- Upright in the welded box that carries a light vehicle's front suspension. One stands 60 mm each side of the centre line.
- Datum: the post's middle, 180 mm above the ground.
- Stands between two 3 mm steel plates, front and rear, with 30 mm between them.
- Two 30 mm square cross beams meet its inboard side, centred 52 above and 52 below the datum.
- Behind the rear plate a 30 mm square frame rail ends in line with the post, centred 30 below the datum.
- The front plate has two nuts, 8.7 mm across and 2 deep, standing into the gap on the post's centre line at ±22.
- Suspension pivot tubes begin 25 outboard of that line.
- Load: 1 kN rearward at a front hub, 310 mm from the vehicle's centre line.
- Road spray. 100 a year.

The post passes the wheel's rearward push from the front plate to the frame rail. If the two rails take it all, the nearer one carries 1,000 × (310 + 60) / 120 = 3.1 kN.

A 30 mm square tube fills the gap, so it can be welded to both plates, and its side walls line up with those of the rail. Where the rail bears, two walls 30 mm high and 1.5 mm thick give 90 mm², or 34 MPa. S355 carries that easily.

It is sawn to 134 mm, which brings its ends flush with the outer faces of the two beams. Two 11 mm holes in the front wall let the plate's nuts in, with about 1 mm to spare all round for weld movement. They pierce that wall only. The finished box is coated after welding.

CAD program (CadQuery, mm):

```python
"""Tower post. Stands between the two plates, in line with a frame rail; its holes clear the front plate's nuts.
Drawn lying down, with the datum at the origin: x is up and z forward on the vehicle."""

import cadquery as cq

TUBE, THIN_WALL, TUBE_R = 30, 1.5, 3
NUT_POCKET = 11
ARM_GAP = 104
UNITS = {"Brake actuator": (-22, 22)}

length = ARM_GAP + TUBE
holes = [(z, 0) for z in UNITS["Brake actuator"]]

bore = (
    cq.Workplane("XY")
    .box(length, TUBE - 2 * THIN_WALL, TUBE - 2 * THIN_WALL)
    .edges("|X")
    .fillet(TUBE_R - THIN_WALL)
)

# Holes through one wall of a tube.
result = (
    cq.Workplane("XY")
    .box(length, TUBE, TUBE)
    .edges("|X")
    .fillet(TUBE_R)
    .cut(bore)
    .faces(">Z")
    .workplane(origin=(0, 0, 0))
    .pushPoints(holes)
    .hole(NUT_POCKET, TUBE / 2)
)
```
